The middle rail of a server slide ends in bare sheet at the front, where hands work. Cover it, and give the rail a face by which it can be pushed home. Positions run rearward from the post's seat, heights from the server's side.

- Rail: 32.8 mm wide, front edge at 12, 1 mm sheet. Floor top at 6.6 within 5.1 mm of centre; lands from 6.4 mm outward, underside 7.4. Holes of 2 mm at 23, 8.95 mm off centre.
- An inner rail, 21.2 mm wide and 6.4 high, runs through.
- A 12 mm wide leaf spring on that rail, sprung up to about 6, must be led in under height 5.0.
- Fixed latch parts hang down to 7.45 within 3.3 mm of centre. Elsewhere the limit is 9.6.
- A tab pushes at 5, from 11 to 13 mm off centre, with up to 100 N.
- Fit without tools; 100,000 a year.

It is a small shape with many faces and a light load, so I mould it in PA6. The body fills the 7 mm ahead of the rail. Its front face takes the push and passes it straight to the rail's end, so the snaps carry none of it. A way 22 mm wide lets the inner rail through, and the top dips to 7.2 in the middle, under the latch parts.

Three fingers hold it. The middle one lies on the floor, and the outer two run under the lands, each with a 1.6 mm peg, 0.7 mm high and sloped at the rear so that it snaps into its hole. The 0.4 mm of room takes up the scatter in spacing. Once the inner rail is in, its edges stand about 0.2 mm below these fingers, so the pegs can't drop out.

A ramp in the roof leads the leaf from 6.1 down to 5.0. The thick cheeks are cored from below to 1.3 mm walls, to avoid sink marks.

The part in CadQuery (millimetres):

```python
"""End cap. Its middle finger lies on the rail's floor, the outer two under the lands, where their pegs snap into holes."""

import cadquery as cq

CAGE_Z = 5
MIDDLE_T = 1
MIDDLE_Y = 12
LAND_TOP, FLOOR_TOP, FLOOR_X, LAND_X = 8.4, 6.6, 5.1, 6.4
PEG_X = 8.95
PEG_YS = (15.5, 23)
INNER_Y = 5
DRAFT = 0.6
CAP_W, CAP_Z, CAP_TOP, CAP_DIP, CAP_GAP, CAP_WALL = 32.8, 0.3, 8.6, 7.2, 22, 1.3
CAP_LAND = 2.5  # where the ramp for the leaf spring ends, ahead of the rail
PEG_D, PEG_H = 1.6, 0.7  # ISO 273 coarse in the rail's holes, for the scatter between moulded and rolled spacing
LOCK_TOP = CAGE_Z


def block(x0, x1, y0, y1, z0, z1):
    return cq.Workplane("XY").box(x1 - x0, y1 - y0, z1 - z0, centered=False).translate((x0, y0, z0))


def whole(half):
    """The corners of a symmetric outline from those of its right half."""
    return half + [(-x, z) for x, z in reversed(half)]


def cap_room(y0, y1):
    """The way of the inner rail through the end cap, and the pockets that core out the cap's cheeks."""
    way = (
        cq.Workplane("XZ", origin=(0, y0, 0))
        .polyline(whole([(CAP_GAP / 2 + 0.1, CAP_Z), (CAP_GAP / 2, FLOOR_TOP)]))
        .close()
        .extrude(y0 - y1)
    )
    pockets = (
        cq.Workplane("XY", origin=(0, 0, CAP_Z))
        .pushPoints([(side * (CAP_W + CAP_GAP) / 4, (INNER_Y + MIDDLE_Y) / 2) for side in (-1, 1)])
        .rect((CAP_W - CAP_GAP) / 2 - 2 * CAP_WALL, MIDDLE_Y - INNER_Y - 2 * CAP_WALL)
        .extrude(CAP_TOP - CAP_Z - CAP_WALL, taper=DRAFT)
    )
    return way.union(pockets)


under = LAND_TOP - MIDDLE_T
part = (
    cq.Workplane("XY", origin=(0, (INNER_Y + MIDDLE_Y) / 2, CAP_Z))
    .rect(CAP_W, MIDDLE_Y - INNER_Y)
    .extrude(CAP_TOP - CAP_Z, taper=DRAFT)
    .faces(">Z")
    .edges()
    .fillet(0.6)
)
dip = (
    cq.Workplane("XZ")
    .polyline(whole([(FLOOR_X, CAP_DIP), (LAND_X + 0.5, CAP_TOP)]))
    .close()
    .extrude(-MIDDLE_Y)
)
part = part.cut(dip).cut(cap_room(0, MIDDLE_Y))

# a ramp that leads the leaf spring in under height 5.0
ramp = (
    cq.Workplane("YZ")
    .polyline([(INNER_Y + 0.3, FLOOR_TOP), (INNER_Y + 0.3, FLOOR_TOP - 0.5), (MIDDLE_Y - CAP_LAND, LOCK_TOP),
               (MIDDLE_Y - 0.3, LOCK_TOP), (MIDDLE_Y - 0.3, FLOOR_TOP)])
    .close()
    .extrude(FLOOR_X + 1, both=True)
)
part = part.union(ramp)
part = part.union(block(-FLOOR_X + 0.7, FLOOR_X - 0.7, MIDDLE_Y - 1, MIDDLE_Y + 2.5, FLOOR_TOP, CAP_DIP))
for x in (-PEG_X, PEG_X):
    part = part.union(block(x - 1.7, x + 1.7, MIDDLE_Y - 1, PEG_YS[1] + 2, FLOOR_TOP, under))

pegs = (
    cq.Workplane("XY", origin=(0, 0, under))
    .pushPoints([(x, PEG_YS[1]) for x in (-PEG_X, PEG_X)])
    .circle(PEG_D / 2)
    .extrude(PEG_H)
)
slope_y = PEG_YS[1] + PEG_D / 2 + 0.1
slope = (
    cq.Workplane("YZ")
    .polyline([(slope_y, under), (slope_y, under + 1), (slope_y - 2, under + 1)])
    .close()
    .extrude(PEG_X + PEG_D, both=True)
)
part = part.union(pegs.cut(slope))

result = part
```
